- Carved naga (serpent) that crowns the head of an electric lute; removed for carrying.
- Datum: centre of the joint face, x pointing out of the head.
- The head's end is 28 mm wide and 22 mm thick with 6 mm rounded edges, and its face is turned 10° from square to x.
- A steel dowel, 8 mm in diameter, enters along x by 50 mm and is bonded in.
- Must survive a 50 N knock on its tip, square to its flat side.
- Seen mainly from the front; outdoors in humid weather.
- The shop carves with a router and has no moulds. 200 a year.

This is teak with the grain along x, so that the knock bends it along its strength. It reaches 246 mm from the joint.

The root repeats the head's 28 x 22 mm section for 14 mm, so the two meet without a step. From there smooth oval sections form the neck, crest, jaws and mane, with two pairs of raised collars. The 8.2 mm dowel hole ends about 51 mm in, 13 mm to the side of the body's middle. The body is about 21 mm thick there, and at least 5 mm of wood surrounds the bond.

The form is symmetrical about its middle plane. One set of ball-cutter paths, mirrored for the back, therefore carves both sides. The pointed tips stop at 3 mm thick, or the router would break them.

Eyes, mouth, ribs and scales are cuts with a 2.5 mm ball cutter, up to 0.9 mm deep, and run out at both ends. Only the front has them; the back stays smooth. The slender crest has to be knock-tested.

The part in FreeCAD (millimetres):

```python
"""Finial."""

import math

import FreeCAD as App
import Part
from FreeCAD import Vector

HEAD_T = 22
HEAD_R = 6
JOINT_W = 28
JOINT_HEADING = 160
FINIAL_HEADING, SHANK_L = 150, 14
ROOT_HEADING = JOINT_HEADING - FINIAL_HEADING
DOWEL_D, DOWEL_L, GLUE_GAP = 8, 100, 0.2
SERPENT = ((13, 3.5, 15, 33, 23), (29, 10, 12, 42, 25), (51, 13, -8, 48, 25), (76, 5, -18, 44, 21), (104, -9, -22, 37, 20),
           (134, -20, -18, 22, 14), (161, -30, -10, 18, 11), (187, -31, 10, 17, 10), (209, -22, 25, 16, 9),
           (227, -15, 14, 10, 6), (246, -12, 6, 3, 3))
JAWS = (((48, 1, -40, 12, 9), (65, -11, -25, 23, 16), (83, -17, -45, 24, 16), (90, -31, -95, 11, 9), (87, -41, -130, 3, 3)),
        ((104, -12, -50, 16, 12), (115, -24, -60, 16, 13), (118, -36, -95, 9, 8), (114, -44, -130, 3, 3)))
MANE = (((86, 3, 15, 16, 12), (104, 4, 5, 21, 16), (117, 6, 25, 13, 10), (124, 13, 55, 3, 3)),
        ((108, -11, 10, 14, 12), (122, -10, 5, 18, 15), (133, -7, 30, 12, 10), (139, 0, 60, 3, 3)),
        ((128, -19, 0, 12, 9), (143, -20, 5, 17, 14), (154, -18, 25, 12, 10), (160, -11, 60, 3, 3)))
COLLARS, COLLAR_W = ((13, 3.5, 15, 38, 28), (18, 5.5, 15, 40, 28), (42, 13, -22, 54, 29), (47, 12.5, -22, 54, 29)), 12
GOUGE_D, GOUGE_DEPTHS = 2.5, (-0.1, 0.9, -0.1)  # each cut runs out at both ends
CUTS = (((97, 10), (88, 1), (89, -11)), ((91, 16), (82.5, 4), (83, -10)), ((92, 0), (98, 3), (105, 1)), ((92, -4), (98, -7), (106, -3)),
        ((93, -11), (106, -12), (119, -10)), ((100, -18), (112, -17), (127, -19)), ((56, -10), (70, -17), (87, -24)),
        ((105, 7), (113, 6), (120, 9)), ((120, -5), (128, -7), (136, -4)), ((134, -17), (146, -19), (157, -15)),
        ((200, -25), (207, -27), (216, -23)), ((203, -20), (211, -21), (221, -16)))
RIBS, RIB = ((164, -31), (169, -32), (174, -32), (179, -32), (184, -31), (189, -30), (194, -28)), ((0, 6), (1, 0), (3, -6))
SCALES_AT, SCALES_HEADING, SCALES, SCALES_PITCH, SCALE_CUT = (56, 14), -18, (5, 4), (5.5, 8), ((1, -2.5), (-0.5, 0), (1, 2.5))


def upright(x, y, heading):
    """The upright plane at x, y that faces along a heading."""
    return App.Placement(Vector(x, y, 0), App.Rotation(heading + 90, 0, 90))


ROOT = upright(0, 0, ROOT_HEADING)


def drill(x, d, depth):
    """A drilled hole, with its point, that runs along the x axis from x."""
    end = x + depth
    along = Vector(1, 0, 0)
    bore = Part.makeCylinder(d / 2, depth, Vector(x, 0, 0), along)
    return bore.fuse(Part.makeCone(d / 2, 0, 0.3 * d, Vector(end, 0, 0), along))


def carved(rows):
    """A smooth body through oval sections."""
    sections = []
    for x, y, heading, width, thickness in rows:
        section = Part.Wire(Part.Ellipse(Vector(0, 0, 0), width / 2, thickness / 2).toShape())
        section.Placement = upright(x, y, heading)
        sections.append(section)
    return Part.makeLoft(sections, True, False, False, 8)


def collar(x, y, heading, width, thickness):
    """The sections of a bead round the serpent's neck."""
    feet = [upright(x, y, heading).multVec(Vector(0, 0, side * COLLAR_W / 2)) for side in (-1, 1)]
    first, last = [(p.x, p.y, heading, width - 12, thickness - 12) for p in feet]
    return first, (x, y, heading, width, thickness), last


def surface_point(skins, at):
    """The topmost point of the skins at a point, with the surface's normal there."""
    line = Part.LineSegment(at + Vector(0, 0, HEAD_T), at - Vector(0, 0, HEAD_T))
    hits = [(p.Z, face, surface) for face, surface, box in skins if box.isInside(at)
            for p in line.intersectCS(surface)[0]]
    z, face, surface = max(hits, key=lambda hit: hit[0])
    top = Vector(at.x, at.y, z)
    return top, face.normalAt(*surface.parameter(top))


def gouge_paths(bodies):
    """The gouge's centre line for each cut, rib and scale, laid on the bodies."""
    # the flat ends stand upright, so only the lofted sides can lie on top
    skins = [(face, face.Surface, face.BoundBox) for body in bodies for face in body.Faces
             if not isinstance(face.Surface, Part.Plane)]
    (rows, count), (along, across) = SCALES, SCALES_PITCH
    patch = App.Placement(Vector(*SCALES_AT, 0), App.Rotation(Vector(0, 0, 1), SCALES_HEADING))
    scales = [(i * along, (j - (count - 1 + i % 2) / 2) * across)
              for i in range(rows) for j in range(count + i % 2)]
    cuts = [*[[Vector(x, y, 0) for x, y in cut] for cut in CUTS],
            *[[Vector(x + dx, y + dy, 0) for dx, dy in RIB] for x, y in RIBS],
            *[[patch.multVec(Vector(x + dx, y + dy, 0)) for dx, dy in SCALE_CUT] for x, y in scales]]
    laid = [[surface_point(skins, p) for p in cut] for cut in cuts]
    return [Part.Arc(*[p + normal * (GOUGE_D / 2 - depth) for (p, normal), depth in zip(cut, GOUGE_DEPTHS)]).toShape()
            for cut in laid]


def gouge(path):
    """The round cut along a path."""
    start = path.FirstParameter
    section = Part.Wire(Part.Circle(Vector(0, 0, 0), Vector(0, 0, 1), GOUGE_D / 2).toShape())
    # the circle starts at its top, which keeps the seam out of the cut
    turn = App.Rotation(Vector(0, 0, 1), Vector(0, 0, 0), path.tangentAt(start), "ZXY")
    section.Placement = App.Placement(path.valueAt(start), turn)
    return Part.Wire(path).makePipeShell([section], True, False)


def finial_form(bodies):
    shank = Part.makeBox(JOINT_W, HEAD_T, SHANK_L, Vector(-JOINT_W / 2, -HEAD_T / 2, 0))
    shank = shank.makeFillet(HEAD_R, [e for e in shank.Edges if e.BoundBox.ZLength > SHANK_L / 2])
    shank.Placement = ROOT
    return shank.multiFuse(bodies)


bodies = [carved(rows) for rows in (SERPENT, *JAWS, *MANE, *[collar(*row) for row in COLLARS])]
form = finial_form(bodies)
gouges = [gouge(path) for path in gouge_paths(bodies)]
result = form.cut([*gouges, drill(-1, DOWEL_D + GLUE_GAP, DOWEL_L / 2 + 2)])
Part.show(result)
```
